Holds a 750 W motor built into a robot's shoulder, right behind the reducer. Datum: motor axis, reducer's input face z = 0, reducer toward +z.
- Reducer: 112 across, pilot 90 × 4.5 deep, twenty M4 on 104; its screws run on into the shoulder casting and carry 395 N m peak
- Casting: bore 112 down to a ledge at z = −7, then bore 96
- Stator, bonded in: core 80 from z = −43 to −9; winding ends 58 to 74 across, 4 beyond each end; its core must be earthed
- Front bearing 15 × 32 × 9 from z = −8; shaft seal 15 × 23 × 3 in front of it
- Rear shield: face z = −50, pilot 80; four M4 on 87 at 45° and a fifth for an earth strap at 90°
- No reducer grease may reach the motor
- 400 a year

Stator, bearing and reducer must share one axis, so I turn all their seats in one piece of 6061-T6, which also carries the motor's heat into the casting.

The barrel is 94 across, to pass the 96 bore, and its wall is 7 mm round the core. An M4 on the 87 circle then has 1.5 mm of metal on either side.

The winding would strike the front wall. A ring 4 mm deep, from 40 to 76 across, is sunk into it round the bearing. That leaves the winding 1 mm, the bearing its full seat and the wall 8.4 mm.

The 7 mm flange is clamped between reducer and casting. Friction must carry 395 N m: 395 / (0.052 × 0.15 × 20) = 2.5 kN for each M4, which a 12.9 screw gives. An O-ring groove in the front pilot keeps grease in the reducer. A radial M4 takes a set screw that earths the core through the bond.

The model, in FreeCAD:

```python
"""J2 motor housing."""

import math

import FreeCAD as App
import Part
from FreeCAD import Vector

PITCH = {3: 0.5, 4: 0.7, 5: 0.8, 6: 1, 8: 1.25, 10: 1.5}  # ISO 261 coarse
TAP_DRILL = {3: 2.5, 4: 3.3, 5: 4.2, 6: 5, 8: 6.8, 10: 8.5}
CLEAR = {3: 3.4, 4: 4.5, 5: 5.5, 6: 6.6, 8: 9}  # ISO 273 medium
DRILL_POINT = 118
SLIP = 0.04
BOND = 0.02  # play of a bearing ring or hub that sits in retaining compound
J2_UNIT = {
    "d": 112,
    "pilot": (90, 4.5),  # diameter, depth
    "ring": (104, 20),  # bolt circle, count
}
SEALS = {"Rotor": (15, 23, 3)}
J2_FLANGE = 7
CORE_D = 80
CORE_Z = (-43, -9)
WINDING_D = (58, 74)
WINDING_ROOM = (40, WINDING_D[1] + 2, 4)  # a ring sunk into the housing's front wall, round the bearing: inside, outside, deep
J2_FRONT = -8
# A turned shape that begins at z = start: (diameter, z where it ends) outside and inside
J2_HOUSING = {
    "start": -50,
    "outside": ((94, -J2_FLANGE), (J2_UNIT["d"] - 0.2, 0), (J2_UNIT["pilot"][0] - SLIP, 4.4)),
    "inside": ((CORE_D, CORE_Z[1]), (WINDING_ROOM[1], J2_FRONT), (32 + BOND, 1), (SEALS["Rotor"][1], 4.4)),
    "lead": 0.4,
    "groove": (J2_UNIT["pilot"][0] - 2.4, 1, 3),  # root diameter, from z, to z
}
SHIELD_RING = (87, 4, 45)
SHIELD_EARTH = (SHIELD_RING[0], 1, -90)  # a fifth screw carries only the earth strap


def up(z):
    return App.Placement(Vector(0, 0, z), App.Rotation())


def down(z):
    return App.Placement(Vector(0, 0, z), App.Rotation(Vector(1, 0, 0), 180))


def circle(at, d, count, first=0.0):
    """Places evenly spaced on a bolt circle."""
    places = []
    for k in range(count):
        turn = App.Placement(Vector(), App.Rotation(Vector(0, 0, 1), first + k * 360 / count))
        places.append(at * turn * App.Placement(Vector(d / 2, 0, 0), App.Rotation()))
    return places


def spun(points):
    """The solid that a half section of (radius, z) sweeps about z."""
    corners = [Vector(r, 0, z) for r, z in points]
    face = Part.Face(Part.makePolygon(corners + corners[:1]))
    return face.revolve(Vector(0, 0, 0), Vector(0, 0, 1), 360)


def contour(shape, inside=False):
    """The (radius, z) points along one side of a turned shape, with a lead-in on every outer corner."""
    steps, way = (shape["inside"], -1) if inside else (shape["outside"], 1)
    points, z = [], shape["start"]
    for k, (d, end) in enumerate(steps):
        drops = [way * (d - steps[n][0]) / 2 if 0 <= n < len(steps) else math.inf for n in (k - 1, k + 1)]
        first, last = (max(0, min(shape["lead"], drop * 0.6)) for drop in drops)
        points += [(d / 2 - way * first, z), (d / 2, z + first)] if first else [(d / 2, z)]
        points += [(d / 2, end - last), (d / 2 - way * last, end)] if last else [(d / 2, end)]
        z = end
    return points


def turned(shape):
    part = spun(contour(shape) + contour(shape, True)[::-1])
    root, z0, z1 = shape["groove"]
    groove = spun([(root / 2, z0), (root / 2 + 2, z0), (root / 2 + 2, z1), (root / 2, z1)])
    return part.cut(groove)


def make_ring(bore, outside, wide):
    return Part.makeCylinder(outside / 2, wide).cut(Part.makeCylinder(bore / 2, wide))


def drill(places, d, depth):
    """Tools for plain holes. Each place lies where the hole starts, with its z out of the metal."""
    # the tool stands 1 mm proud of the surface
    tool = Part.makeCylinder(d / 2, depth + 1, Vector(0, 0, -depth))
    return [tool.transformed(at.toMatrix()) for at in places]


def blind_tap(places, d, depth):
    """Tools for blind threads: a tap needs room under its tip."""
    r, core = d / 2, TAP_DRILL[d] / 2
    deep = depth + 3 * PITCH[d]
    tip = deep + core / math.tan(math.radians(DRILL_POINT / 2))
    tool = spun([(0, 1), (r, 1), (r, -depth), (core, -depth), (core, -deep), (0, -tip)])
    return [tool.transformed(at.toMatrix()) for at in places]


def make_j2_motor_housing():
    part = turned(J2_HOUSING)
    room = make_ring(*WINDING_ROOM)
    room.translate(Vector(0, 0, J2_FRONT))
    part = part.cut(room)

    tools = drill(circle(up(0), *J2_UNIT["ring"]), CLEAR[4], J2_FLANGE)
    for ring in (SHIELD_RING, SHIELD_EARTH):
        tools += blind_tap(circle(down(J2_HOUSING["start"]), *ring), 4, 9)
    # a set screw bears on the stator's core and earths it past the glue
    core_tap = App.Placement(Vector(J2_HOUSING["outside"][0][0] / 2, 0, -29), App.Rotation(Vector(0, 1, 0), 90))
    tools += drill([core_tap], 4, 7.5)
    return part.cut(tools)


result = make_j2_motor_housing()
Part.show(result)
```
